On the left of a small robot this arm joins drive wheel, gearbox and spring to a pivot and swings ±5°; 100 are needed a year. With the axle's axis and the gearbox's face as datum, the gearbox has a 32 mm pilot 2.5 high and four M4 threads 10 deep on a 44 mm circle, at 45° to a motor that rises 30° toward the pivot; the axle runs in two 15 x 32 x 9 bearings, the wheel's inner face is at 34 mm and its middle at 52, the pivot lies 90 mm ahead between cheeks 33.4 apart, with 12 mm bushes whose flanges are 1 mm thick, and an upright 8 mm rod stands 50 mm behind the axle, 15.5 from the face, with a 22 mm spring pressing down round it. At its stops the arm carries 270 N at the wheel.

Bearing seat, pivot bore and gearbox face must be true to one another, so the arm is milled and bored from one piece of 6061.

It is 31 mm thick. With both flanges that leaves 0.4 mm of play between the cheeks, and 3 mm to the wheel. The 32 mm seat is bored from the gearbox's side up to a 2.5 mm lip, so both bearings share one bore. With their middles 16.7 mm apart, the outer one takes 270 x 44.7 / 16.7 = 720 N, which is light for its size.

The boss has a radius of 28 mm. The gearbox screws' 8 mm counterbores then keep 2 mm of metal on either side. Their pattern follows the motor's slope, which makes the arm left-handed.

The wheel stands 36.5 mm outside the arm's middle and twists the 20 x 31 mm beam with 9,860 N mm, about 3.5 MPa. Blends of 12 mm run into boss and eye. The 14 mm high tail has a 12 mm hole, so the rod stays free as the arm tilts, and a 23 mm recess centres the spring.

The part in build123d (millimetres):

```python
"""Left swing arm. From the axle's axis at the gearbox's face, x runs toward the pivot, y down and z toward the wheel."""

import math
from build123d import *

ARM_T = 31
ARM_L = 90
BOSS_R = 28
EYE_R, BEAM_H, ARM_BLEND = 12, 20, 12
TAIL_L, TAIL_H, ROD_X, ROD_HOLE = 66, 14, 50, 12
SEAT_D = 23
SEAT_DEEP = 2
BEARING_D = 32
LIP_D = 28
LIP_T = 2.5
GEAR_PCD = 44
GEAR_SINK = (8, 4.5)
MOTOR_TILT = 30
BUSH_D = 12
LEAD_IN = 0.5
CLEAR = {2.2: 2.4, 3: 3.4, 4: 4.5, 5: 5.5, 6: 6.6, 8: 9}
DOWN = (Align.CENTER, Align.CENTER, Align.MAX)
X = Vector(1, 0, 0)
Y = Vector(0, 1, 0)
sin, cos, tan = (lambda a, f=f: f(math.radians(a)) for f in (math.sin, math.cos, math.tan))


def polar(r, angle):
    return r * cos(angle), r * sin(angle)


def facing(point, z_dir, x_dir=None):
    """A place whose z runs along z_dir."""
    return Plane(point, x_dir or (Y if abs(Vector(z_dir).X) > 0.9 else X), z_dir).location


def bore(d, depth):
    Cylinder(d / 2, depth, align=DOWN, mode=Mode.SUBTRACT)


def half_section(*points, rounds=None):
    """The face to revolve about z through points (r, z); rounds gives the radius at some of them."""
    with BuildSketch(Plane.XZ) as section:
        Polygon(*points, align=None)
        for point, radius in (rounds or {}).items():
            fillet(section.vertices().sort_by_distance(point)[0], radius)
    return section.sketch


def gear_screws(hand):
    return [polar(GEAR_PCD / 2, hand * MOTOR_TILT + 45 + 90 * k) for k in range(4)]


def arm_outline():
    with BuildSketch() as outline:
        Circle(BOSS_R)
        Rectangle(ARM_L, BEAM_H, align=(Align.MIN, Align.CENTER))
        with Locations((ARM_L, 0)):
            Circle(EYE_R)
        RectangleRounded(TAIL_L, TAIL_H, 3, align=(Align.MAX, Align.CENTER))
        fillet(outline.vertices().filter_by(lambda v: abs(v.Y) > 1 and (abs(Vector(v).length - BOSS_R) < 0.01 or v.X > ARM_L / 2)), ARM_BLEND)
    return outline.sketch


hand = -1

with BuildPart() as arm:
    extrude(arm_outline(), amount=ARM_T)
    seat = BEARING_D / 2
    revolve(half_section((0, 0), (seat + LEAD_IN, 0), (seat, LEAD_IN), (seat, ARM_T - LIP_T), (LIP_D / 2, ARM_T - LIP_T), (LIP_D / 2, ARM_T), (0, ARM_T)), Axis.Z, mode=Mode.SUBTRACT)
    with Locations((ARM_L, 0, ARM_T)):
        bore(BUSH_D, ARM_T)
    chamfer(arm.edges().filter_by(GeomType.CIRCLE).filter_by(lambda e: abs(e.radius - BUSH_D / 2) < 0.01), LEAD_IN)
    with Locations(*[(x, y, ARM_T) for x, y in gear_screws(hand)]):
        CounterBoreHole(CLEAR[4] / 2, GEAR_SINK[0] / 2, GEAR_SINK[1])
    with Locations(facing((-ROD_X, hand * TAIL_H / 2, ARM_T / 2), hand * Y)):
        bore(ROD_HOLE, TAIL_H)
        Cylinder(SEAT_D / 2, 2 * SEAT_DEEP, mode=Mode.SUBTRACT)

result = arm.part
```
